A hook of 0.2 mm wire must be held at the end of a slim carrier and pulled with 1.96 N, or 2.7 N at overload. The carrier stands in a reamed 2.5 mm H7 bore, 12.5 mm deep, which ends in a ledge around a 2.2 mm hole. From that ledge, an M2 set screw acts at 5.5 mm, a fixed collar with a 3.8 mm hole surrounds the carrier up to 77 mm and must not be touched, and the hook's root is at 94.2 mm. With the screw eased by a sixth of a turn, the user turns the carrier through 360° without it dropping out; with the screw removed, it is drawn out through the collar. Near the hook there is room for 3 mm diameter. It hangs over open chips and is wiped with isopropanol. Quantity: 200 yearly.

Aiming without a change of height rules out a thread, so this is a plain round rod, 94.5 mm long. Stainless 303 turns easily and needs no plating that could flake onto chips.

The shank is 2.47 mm, ground centreless so that it is straight and fits the bore closely. It leaves 0.665 mm a side in the collar. The 0.4 mm end chamfer finds the bore and rests on the ledge.

A waist, 2.1 mm across and 2 mm wide, is centred at the set screw. The screw's mark stays 0.185 mm below the shank's surface and cannot jam in the bore. Easing an M2 screw by a sixth of a turn moves it only 0.07 mm, so its tip stays in the waist and holds the rod in.

For the last 5 mm a short cone brings the rod down to 1.6 mm, for a better view of the wire. A 0.4 mm hole, 3 mm deep, takes the hook's stem and adhesive, with 0.6 mm of wall around it.

CAD program (FreeCAD, mm):

```python
"""Tool rod, drawn with the hook's end up. z = 0 is its inner end, 0.265 mm below the ledge.

KEY_Z, SEAT_Z, ELEMENT_TOP and ROD_Z are heights above the product's mounting face, where the ledge is at 9.5.
"""

from math import radians, tan

import FreeCAD as App
import Part
from FreeCAD import Vector

KEY_Z = 15
SEAT_Z = 7
ELEMENT_H = 15
ELEMENT_TOP = SEAT_Z + ELEMENT_H
TOOL_BORE = 2.5
TOOL_DEPTH = 12.5
TOOL_PILOT = 2.2
ROD_D, ROD_L, TIP_D, TIP_L, TIP_CONE, TIP_CHAMFER = TOOL_BORE - 0.03, 89.5, 1.6, 5, 0.6, 0.2
ROD_CHAMFER, WAIST_D, WAIST_W = 0.4, 2.1, 2  # the tool screw bears in the waist; eased, it lets the rod turn but not drop
HOOK_HOLE = 0.4
HOOK_IN = 3
ROD_Z = ELEMENT_TOP - TOOL_DEPTH - ROD_CHAMFER + (ROD_D - TOOL_PILOT) / 2
WAIST_Z = KEY_Z - ROD_Z


def half_section(*points):
    """The sketch of a round piece: (radius, z) corners."""
    corners = [Vector(x, 0, z) for x, z in points]
    return Part.Face(Part.makePolygon(corners + corners[:1]))


def drilled(d, depth):
    """A drilled hole with its 118 degree point, from z = 0 down."""
    section = half_section((0, 0), (d / 2, 0), (d / 2, -depth), (0, -depth - d / 2 / tan(radians(59))))
    return section.revolve(Vector(0, 0, 0), Vector(0, 0, 1), 360)


def recess(d, neck, z, width):
    """Corners of a groove round a shaft, rising."""
    return [(d / 2, z - width / 2), (neck / 2, z - width / 2), (neck / 2, z + width / 2), (d / 2, z + width / 2)]


r, tip, top = ROD_D / 2, TIP_D / 2, ROD_L + TIP_L
section = half_section((0, 0), (r - ROD_CHAMFER, 0), (r, ROD_CHAMFER), *recess(ROD_D, WAIST_D, WAIST_Z, WAIST_W),
                       (r, ROD_L), (tip, ROD_L + TIP_CONE), (tip, top - TIP_CHAMFER), (tip - TIP_CHAMFER, top), (0, top))
rod = section.revolve(Vector(0, 0, 0), Vector(0, 0, 1), 360)
rod = rod.cut(drilled(HOOK_HOLE, HOOK_IN).translated(Vector(0, 0, top)))

result = rod
Part.show(result)
```
